The leaf of our manual sheet folder swings on two steel journals, 29.95 mm in diameter, one at each end. Design the bush they turn in.

Its seat is 35 mm in diameter and 49 mm long. It passes through a 25 mm side plate and a boss on the plate's outside. A steel thrust washer runs against the inner end. An oiler enters the boss from the rear, 45° above horizontal, 37 mm from the plate's inner face.

Folding the heaviest sheet loads each journal with 14.5 kN, centred 30 mm inboard of that face. On the left a balance strut can add an estimated 3.7 kN. The leaf turns through 135° and back by hand, as often as every 15 seconds. Workshops are unheated, and oiling may be as rare as every 100 hours. We build 500 machines a year with two bushes each.

Slow swinging under high load, with little oil, suits bronze on steel. I turn the bush from cast CuSn12 tube, with seat, bore and groove in one chucking so that they run true to each other.

It fills the 49 mm seat, of which the oil groove and the end chamfers leave 44 mm to bear. If both loads line up, the mean pressure is 18,200 / (30 × 44) = 14 N/mm². The leaf's load sits inboard of the bush, so the inner edge works hardest. Solid bronze, 2.5 mm thick, can bed in there.

The outside is 35.05 mm, for a press fit. The bore is made 30.05 mm and closes to about 30 mm when pressed in, which leaves 0.05 mm of play on the journal.

A 3 mm hole meets the oiler's passage 37 mm from the inner end. It opens into a groove 4 mm wide and about 0.8 mm deep, which carries the oil right round the journal. Chamfers of 0.5 mm ease the pressing.

The model, in OpenSCAD:

```openscad
// Hinge bush.

$fn = 96;

EDGE = 1;
CHEEK_T = 25;
BOSS_D = 48;
BOSS_L = 24;
JOURNAL_D = 30;
BUSH_OD = 35;
BUSH_PRESS = 0.05;
BUSH_BORE = JOURNAL_D + BUSH_PRESS;  // closes to size as the bush is pressed in
BUSH_GROOVE_D = 31.6;
BUSH_GROOVE_W = 4;
OIL_HOLE = 3;
OIL_AT = BOSS_L / 2;

module oil_hole(d, z) {
    translate([0, 0, z])
        rotate([0, 90, 0])
            cylinder(d = d, h = BOSS_D);
}

// Half section of the wall, chamfered at all four corners
module wall_section() {
    ri = BUSH_BORE / 2;
    ro = (BUSH_OD + BUSH_PRESS) / 2;
    l = CHEEK_T + BOSS_L;
    c = EDGE / 2;
    polygon([
        [ri + c, 0], [ro - c, 0], [ro, c], [ro, l - c],
        [ro - c, l], [ri + c, l], [ri, l - c], [ri, c]
    ]);
}

module bush() {
    difference() {
        rotate_extrude()
            difference() {
                wall_section();
                // oil groove
                translate([0, CHEEK_T + OIL_AT - BUSH_GROOVE_W / 2])
                    square([BUSH_GROOVE_D / 2, BUSH_GROOVE_W]);
            }
        oil_hole(OIL_HOLE, CHEEK_T + OIL_AT);
    }
}

bush();
```
